The first wheel of a servo's gear train takes the motor's 11.5 mN m at 49:9 and turns at up to 6,000 rpm in grease. Its partner is a 9-tooth brass pinion with 0.3 mm normal module, 20° pressure angle, 15° right-hand helix and 0.45 shift, 9.01 mm away; from the wheel's underside, that pinion spans z -0.6 to 1.6 mm, inside a fixed hood whose window is open from z -0.35 to 1.65 mm. The wheel is carried by a steel pinion with a 3.012 mm spigot that enters from above, its tooth shoulder at z 1.2 mm. Production is 2,000 a year, and the shop can grind hardened bores of 3 mm and more.

The wheel has to reach through a window 2 mm high, so it is a plain disc, 1.2 mm thick. That leaves 0.35 mm under it and 0.45 mm above.

So thin a face is enough: the tooth force is 11.5/1.40 = 8.2 N, which gives roughly 3 x 8.2/(1.2 x 0.3) = 68 MPa at the root. The 49 teeth are left-handed at 15°, and their -0.45 shift cancels the pinion's, so the centre distance holds.

I turn and hob it from 16MnCr5 and case-harden it against wear at 6,000 rpm. The 3 mm bore is just large enough to grind after hardening, which the 0.012 mm press on the spigot needs. A 0.15 mm chamfer on the upper side guides the spigot in.

The part in build123d (millimetres):

```python
"""Wheel 1."""

import math
from collections import namedtuple
from build123d import *

SEAM = 0.15
Gear = namedtuple("Gear", "module teeth shift helix face backlash topping", defaults=[0])
FIRST_HELIX = 15
PRESSURE_ANGLE = 20
FAST_BACKLASH = 0.02
WHEEL_1 = Gear(0.3, 49, -0.45, -FIRST_HELIX, 1.2, FAST_BACKLASH)
BORE_1 = 3


def pitch_radius(gear):
    return gear.module * gear.teeth / 2 / math.cos(math.radians(gear.helix))


def tip_radius(gear):
    return pitch_radius(gear) + gear.module * (1 + gear.shift - gear.topping)


def root_radius(gear):
    return pitch_radius(gear) + gear.module * (gear.shift - 1.25)


def twist(gear):
    """Degrees that the teeth wind in a millimetre of height."""
    return math.degrees(math.tan(math.radians(gear.helix)) / pitch_radius(gear))


def helical_teeth(gear, z=0):
    """An involute gear that stands on z, with a tooth on +X in its lower face."""
    radius, tip, root = pitch_radius(gear), tip_radius(gear), root_radius(gear)
    angle = math.atan(math.tan(math.radians(PRESSURE_ANGLE)) / math.cos(math.radians(gear.helix)))
    base = radius * math.cos(angle)
    thickness = math.pi * radius / gear.teeth + 2 * gear.shift * gear.module * math.tan(angle) - gear.backlash
    foot = max(base, root)

    def flank(r, tooth, side):
        roll = math.acos(min(base / r, 1))
        half = thickness / (2 * radius) + math.tan(angle) - angle - math.tan(roll) + roll
        return Vector(r, 0).rotate(Axis.Z, 360 * tooth / gear.teeth + side * math.degrees(half))

    with BuildSketch(Plane.XY.offset(z)) as section:
        with BuildLine():
            for tooth in range(gear.teeth):
                for side in (-1, 1):
                    ThreePointArc(*[flank(r, tooth, side) for r in (foot, (foot + tip) / 2, tip)])
                    if foot > root:
                        Line(flank(root, tooth, side), flank(foot, tooth, side))
                Line(flank(tip, tooth, -1), flank(tip, tooth, 1))
                Line(flank(root, tooth, 1), flank(root, tooth + 1, -1))
        make_face()
    return Solid.extrude_linear_with_rotation(section.sketch.face(), (0, 0, z), (0, 0, gear.face), twist(gear) * gear.face)


def round_edges(part, d, z, x=0):
    """The circular edges of diameter d at height z about the axis at x."""
    return [e for e in part.edges().filter_by(GeomType.CIRCLE) if abs(2 * e.radius - d) < 1e-4 and (e.arc_center - Vector(x, 0, z)).length < 1e-4]


gear = WHEEL_1
bore = BORE_1
mouth = WHEEL_1.face

with BuildPart() as wheel:
    add(helical_teeth(gear))
    Hole(bore / 2, gear.face)
    chamfer(round_edges(wheel, bore, mouth), SEAM)

result = wheel.part
```
